- Ring between the outer rings of two pairs of spindle bearings, 70 × 110 × 20, preloaded against each other.
- It stands in a bore of 110.006 and keeps the pairs 22 apart. It must slide in by hand.
- A second spacer between the inner rings is paired with it. The difference in their lengths sets the preload, so a few thousandths of a millimetre count.
- Inside it, that second spacer turns at up to 14,000 rpm; it is 80 across.
- Axial load: 3 kN in the cut, up to 19 kN at standstill.
- Greased bearings, sealed from coolant. 300 a year.

This ring is a gauge as much as a support: any error in length or parallelism goes straight into the preload. It is turned from 100Cr6, hardened so that the faces don't bed in, and ground as a pair with the inner spacer.

The outside is 109.95. That leaves about 0.06 mm in the bore, enough to slide in without guiding the bearings. The bore is 100, so the wall is 5 mm and 10 mm of radius stay free round the turning spacer.

The section is π/4 × (109.95² − 100²) = 1,640 mm². At 19 kN it carries 12 MPa and shortens by 12 × 22/210,000 = 0.0013 mm, so the spacing stays true while the tool is released. Chamfers of 0.3 keep burrs off the faces.

The part in build123d (millimetres):

```python
"""Outer spacer."""

from math import radians, tan
from build123d import *

SLIDE = 0.025
SPACER_Z = 80
SPACER_L = 22
OUTER_LAND_R = 50


def tube(outer, inner, z, length, edge=0.3):
    return [(outer, z, edge), (outer, z + length, edge)], [(inner, z, edge), (inner, z + length, edge)]


OUTER_SPACER = tube(55 - SLIDE, OUTER_LAND_R, SPACER_Z, SPACER_L)


def places(holes, sink=0):
    """Each mouth of a pattern, with Z pointing out of the metal."""
    out = {"front": Rot(180, 0, 0), "rear": Rot(0, 0, 0), "rim": Rot(0, 90, 0)}[holes.way]
    return [Rot(0, 0, a) * Pos(holes.r, holes.aside, holes.z) * Rot(0, holes.lean, 0) * out * Pos(0, 0, -sink) for a in holes.angles]


def drill(patterns):
    """Cuts hole patterns in the part that is being built; blind holes end in the drill's point."""
    down = (Align.CENTER, Align.CENTER, Align.MAX)
    for holes in patterns.values():
        with BuildPart(mode=Mode.PRIVATE) as tool:
            Cylinder(holes.d / 2, holes.depth, align=down)
            with Locations((0, 0, -holes.depth)):
                Cone(0, holes.d / 2, holes.d / 2 * tan(radians(31)), align=down)
            for step in filter(None, (holes.thread, holes.bore)):
                Cylinder(step[0] / 2, step[-1], align=down)
        with Locations(*places(holes)):
            add(tool.part, mode=Mode.SUBTRACT)


section = OUTER_SPACER
grooves = ()
patterns = None

points = section[0] + section[1][::-1]
with BuildPart() as part:
    with BuildSketch(Plane.XZ) as half:
        with BuildLine():
            Polyline([p[:2] for p in points], close=True)
        make_face()
        for r, z, size in (p for p in points if len(p) == 3):
            corner = half.vertices().sort_by_distance((r, z))[0]
            chamfer(corner, size) if size > 0 else fillet(corner, -size)
        for g in grooves:
            over = 0.1 if g.mouth > g.floor else -0.1
            with Locations(((g.floor + g.mouth + over) / 2, g.z + g.width / 2)):
                Rectangle(abs(g.mouth + over - g.floor), g.width, mode=Mode.SUBTRACT)
    revolve(axis=Axis.Z)
    drill(patterns or {})

result = part.part
```
